All heights are from the hip axis, which runs sideways.
- The part is the upper thigh of a show figure whose leg is posed once and clamped. It is seen through clear cloth on one leg.
- It grips a fixed lug, 19.9 mm thick, with a rim of 20 mm radius and an 11 mm cross hole. The plate above the lug is 29 mm over the axis.
- Its lower face, 144 mm down, meets a black ring: bore 24 mm, outside 60 mm, 8 mm high. Below the ring comes the lower thigh, pulled up by a central M10 screw that allows the leg to be turned before tightening.
- Knock at the knee, 305 mm down: 100 N.
- Trousers leave about 90 mm across.
- Four a year, indoors.

Most of this shape is round and the leg must turn about its length, so it is turned to 64 mm from aluminium bar, and the slot and windows are milled after.

The slot is 20 mm wide and ends 24 mm below the axis. It leaves two cheeks 22 mm thick. An M10 screw, its head sunk in one cheek and its thread in the other, draws them onto the lug. The slot's 5.5 mm corners begin 18.5 mm below the axis, so the lug's lowest edges have to be broken at fitting.

Two windows, 46 x 28 and 22 x 26 mm, open the body to view and save weight. At the upper one a 100 N knock gives 27 N m and under 3 MPa.

A 23.9 mm spigot, 7 mm long, centres the ring and stops 1 mm short of the lower thigh, so the screw clamps the ring. Its thread is 22 mm deep.

CAD program (CadQuery, mm):

```python
"""Hip fork. From the hip; its axis is x."""

import cadquery as cq

PITCH = {2.5: 0.45, 3: 0.5, 4: 0.7, 5: 0.8, 8: 1.25, 10: 1.5, 12: 1.75}
CORE = {2.5: 2.05, 3: 2.5, 4: 3.3, 5: 4.2, 8: 6.8, 10: 8.5, 12: 10.2}
CLEAR = {2.5: 2.9, 3: 3.4, 4: 4.5, 5: 5.5, 8: 9, 10: 11, 12: 13.5}
COUNTERBORE = {3: 6.5, 4: 8, 5: 9.5, 10: 18}
HEAD_SINK = 0.2  # a counterbore is this much deeper than the head
LEAD_IN = 0.4
WINDOW_R = 5.5
LUG_T = 20
HIP_FORK_D, HIP_FORK_TOP, HIP_SLOT_END, HIP_FORK_END, HIP_SPIGOT = 64, 18, 24, 144, 24  # from the hip
HIP_WINDOWS = ((62, 46, 28), (107, 22, 26))  # middle, length, width
THIGH_BAND_H = 8


def window(middle, length, width):
    return (
        cq.Workplane("XY", origin=(0, 0, -middle))
        .box(width, HIP_FORK_D, length)
        .edges("|Y")
        .fillet(WINDOW_R)
    )


fork = (
    cq.Workplane("XY", origin=(0, 0, -HIP_FORK_END))
    .circle(HIP_FORK_D / 2)
    .extrude(HIP_FORK_END + HIP_FORK_TOP)
    .faces(">Z").edges().chamfer(2)
    .faces("<Z").edges().chamfer(1)
    .faces("<Z").workplane()
    .circle((HIP_SPIGOT - 0.1) / 2)
    .extrude(THIGH_BAND_H - 1)
    .faces("<Z").edges().chamfer(LEAD_IN)
)

fork = fork.cut(window(-HIP_SLOT_END, 4 * HIP_SLOT_END, LUG_T))
for middle, length, width in HIP_WINDOWS:
    fork = fork.cut(window(middle, length, width))

# hip screw: head and clearance in one lug, thread in the other
fork = (
    fork.copyWorkplane(cq.Workplane("YZ", origin=(HIP_FORK_D / 2, 0, 0)))
    .cboreHole(CLEAR[10], COUNTERBORE[10], 10 + HEAD_SINK, HIP_FORK_D / 2)
    .copyWorkplane(cq.Workplane("YZ"))
    .hole(10, HIP_FORK_D / 2)
)

# thread in the spigot
fork = (
    fork.faces("<Z").workplane(origin=(0, 0, 0))
    .hole(CORE[10], 22 + 3 * PITCH[10])
    .faces("<Z").workplane(origin=(0, 0, 0))
    .hole(10, 22)
)

result = fork
```
